- Two of these hold a cable hose to the upper arm of a small robot.
- The arm is an aluminium tube, 90 mm across, and must not be drilled. It widens to 116 mm at both ends. The clamp can be slid on before the ends are fitted.
- The corrugated hose is 30 mm across. At the clamp its axis passes 76 mm from the tube's axis and leans 24 degrees to it, in the plane of the two, so that the hose leads out past the joint.
- Pull on the hose: up to 20 N, as the arm swings at 180 degrees a second.
- One person closes it with a hand tool, with the hose in place.
- Quantity: 100 a year.

Two rings at 24 degrees to each other would need an awkward mould, and 100 a year don't pay for one. Sintered PA12 makes the leaning bore in one piece, and it bends enough to close on tube and hose.

Both rings are 4 thick and the clamp is 20 wide. One 2 mm slit runs from the tube's bore through the bridge and on through the hose ring. The two halves hang together only at the back of the tube, so a single M4 screw in the bridge closes both rings at once. The bridge spans the gap between tube and hose, which is 14.6 at mid-width and, as the hose leans, runs from 10 at one edge to 19 at the other. Its jaws are 9 thick under the screw. The head sits in a round pocket and the nut in a hexagonal one, so one key is enough. Nothing is drilled into the tube; friction holds the clamp.

The band also carries a lug at its back and a small rib.

CAD program (build123d, mm):

```python
"""Upper arm hose clamp. Two rings, slit from the tube's bore outward: one screw closes both."""

from collections import namedtuple
from build123d import *

LEAD = 0.5  # lead-in chamfer
PITCH = {2: 0.4, 3: 0.5, 4: 0.7, 5: 0.8, 6: 1, 8: 1.25, 10: 1.5}
CLEAR = {2: 2.4, 3: 3.4, 4: 4.5, 5: 5.5, 6: 6.6, 8: 9, 10: 11}
HOSE_D = 30
UPPER_TUBE_D = 90
CLAMP_W = 20
CLAMP_T = 4
Clamp = namedtuple("Clamp", "tube_d bridge lean")  # bridge: from the tube to the hose, if that ran parallel to it; lean: of the hose's ring, which leads it out past the joint
UPPER_RINGS = Clamp(UPPER_TUBE_D, 16, -24)
CLAMP_LUG, CLAMP_RIB, CLAMP_RIB_ANGLE = (12, 22, 3), (5, 8, 1), -115
UP = (Align.CENTER, Align.CENTER, Align.MIN)
DOWN = (Align.CENTER, Align.CENTER, Align.MAX)
FLIP = Rot(180, 0, 0)
Holes = namedtuple("Holes", "places d depth kind head head_depth fine", defaults=("drill", 0, 0, 0))  # fine: the pitch of a fine thread


def drill(*sets):
    """Cuts sets of holes in the part that is being built."""
    for h in sets:
        with Locations(*h.places):
            Cylinder(h.d / 2, h.depth, align=DOWN, mode=Mode.SUBTRACT)
            if h.kind == "tap":
                pitch = h.fine or PITCH[h.d]
                Cylinder((h.d - pitch) / 2, h.depth + 3 * pitch, align=DOWN, mode=Mode.SUBTRACT)
            if h.kind == "sunk":
                with Locations((0, 0, LEAD)):
                    Cone(h.d / 4, h.head / 2 + LEAD, h.head / 2 + LEAD - h.d / 4, align=DOWN, mode=Mode.SUBTRACT)
            if h.head_depth:
                Cylinder(h.head / 2, h.head_depth, align=DOWN, mode=Mode.SUBTRACT)


def hose_ring(c):
    return Pos(c.tube_d / 2 + c.bridge + HOSE_D / 2, 0, 0) * Rot(0, c.lean, 0)


CLAMP_JAW = 10  # half width of the bridge, under the screw's head and the nut


def clamp_screw(c):
    return Pos(c.tube_d / 2 + c.bridge / 2, CLAMP_JAW, 0) * Rot(-90, 0, 0)


c = UPPER_RINGS

r, reach = c.tube_d / 2, hose_ring(c).position.X
with BuildPart() as clamp:
    with Locations(hose_ring(c)):
        Cylinder(HOSE_D / 2 + CLAMP_T, 3 * CLAMP_W)
    Box(4 * reach, 4 * reach, CLAMP_W, mode=Mode.INTERSECT)
    with BuildSketch():
        Circle(r + CLAMP_T)
        with Locations((-r - CLAMP_T, 0)):  # lug at the back of the band
            RectangleRounded(*CLAMP_LUG)
        with PolarLocations(r + CLAMP_T, 1, CLAMP_RIB_ANGLE):  # rib across the band
            RectangleRounded(*CLAMP_RIB)
        Rectangle(reach, 2 * CLAMP_JAW + 10, align=(Align.MIN, Align.CENTER))
        Circle(r, mode=Mode.SUBTRACT)
    extrude(amount=CLAMP_W / 2, both=True)
    with Locations(hose_ring(c)):
        Cylinder(HOSE_D / 2, 3 * CLAMP_W, mode=Mode.SUBTRACT)
    Box(2 * reach, 2, CLAMP_W, align=(Align.MIN, Align.CENTER, Align.CENTER), mode=Mode.SUBTRACT)
    with Locations(clamp_screw(c)):
        Cylinder(3.9, c.tube_d, align=UP, mode=Mode.SUBTRACT)
    with BuildSketch(Plane(FLIP * clamp_screw(c))):
        RegularPolygon(3.65, 6, major_radius=False, rotation=30)
    extrude(amount=c.tube_d, mode=Mode.SUBTRACT)
    drill(Holes([clamp_screw(c)], CLEAR[4], 2 * CLAMP_JAW))

result = clamp.part
```
